Background: a towel rail's hollow standoffs slide over fixed studs on the wall and are locked there. Three such studs are needed a rail, 30,000 a year. Distances are from the wall.

- Fixed by a 4.2 mm wall screw with a head 8 mm across. The wall hole may be 2 mm out of place in any direction.
- The standoff's 21 mm square bore slides over it until the standoff meets the wall.
- An M5 set screw in the standoff's top, 10 mm from the wall, has a 45° point with a 1 mm flat tip. Tightened, its tip is 7 mm above the bore's axis, and the stud touches the bore's floor.
- Tightening must pull the standoff to the wall and block its removal.
- Carries 130 N downward.
- Damp air, behind tiles and towels.

Round parts by the ten thousand suggest turning from bar, in stainless 303 because it cuts freely and nothing is welded to it.

The body is 19 mm across and 16 mm long. On the floor of the 21 mm bore its axis is 1 mm low, so the set screw's tip is 8 mm from it. I cut a waist 15 mm across, with a 45° flank from 10 to 12 mm from the wall. The point lies along this flank and drives the standoff toward the wall; the full diameter beyond blocks removal. A 1.5 mm chamfer at the free end guides the standoff on.

For misplaced holes, the 3 mm floor has a slot, 4.5 mm wide, that gives 2 mm of shift each way. The stud is first turned so that the slot points toward the error. A 12.5 mm bore lets the 8 mm head move with it.

At the waist 54 mm² of metal remains, so 130 N is 2.4 MPa in shear.

The model, in CadQuery:

```python
"""Spool."""

import cadquery as cq

STANDOFF = 25
STANDOFF_WALL = 2
SET_SCREW, SET_SCREW_L, SET_POINT = 5, 6, 2  # ISO 4027 M5 x 6
SET_BACK, SET_PROUD = 10, 0.5  # from the standoff's wall end, and above its top
SPOOL_D, SPOOL_L, SPOOL_RIM, WAIST_D, SPOOL_LEAD = 19, 16, 3, 15, 1.5  # the stud, called spool here
SPOOL_BORE, SPOOL_SEAT, SPOOL_SHIFT = 12.5, 3, 2  # a slot, turned toward the error, lets a spool shift each way on its screw
CLEAR = {2.9: 3.2, 3: 3.4, 4: 4.5}  # clearance holes by screw size
STANDOFF_BORE = STANDOFF - 2 * STANDOFF_WALL
SPOOL_DROP = (STANDOFF_BORE - SPOOL_D) / 2  # the set screw presses the spool onto the standoff's lower wall
SET_TIP_R = STANDOFF / 2 + SPOOL_DROP + SET_PROUD - SET_SCREW_L  # from the spool's axis


def waisted_outline():
    """(r, z) of the spool, from the rim at the wall to the free end; the set screw bears on the outer flank."""
    rim, waist = SPOOL_D / 2, WAIST_D / 2
    flank = SET_BACK + SET_SCREW / 2 - SET_POINT - (SET_TIP_R - waist)
    return [(rim, SPOOL_RIM), (waist, SPOOL_RIM + rim - waist), (waist, flank), (rim, flank + rim - waist),
            (rim, SPOOL_L - SPOOL_LEAD), (rim - SPOOL_LEAD, SPOOL_L)]


spool = (
    cq.Workplane("XZ")
    .polyline([(0, 0), (SPOOL_D / 2, 0), *waisted_outline(), (0, SPOOL_L)])
    .close()
    .revolve(360, (0, 0), (0, 1))
    .faces(">Z")
    .workplane(origin=(0, 0, SPOOL_L))
    .hole(SPOOL_BORE, SPOOL_L - SPOOL_SEAT)
    .copyWorkplane(cq.Workplane("XY"))
    .slot2D(2 * SPOOL_SHIFT + CLEAR[4], CLEAR[4], 90)
    .cutBlind(SPOOL_SEAT)
)

result = spool
```
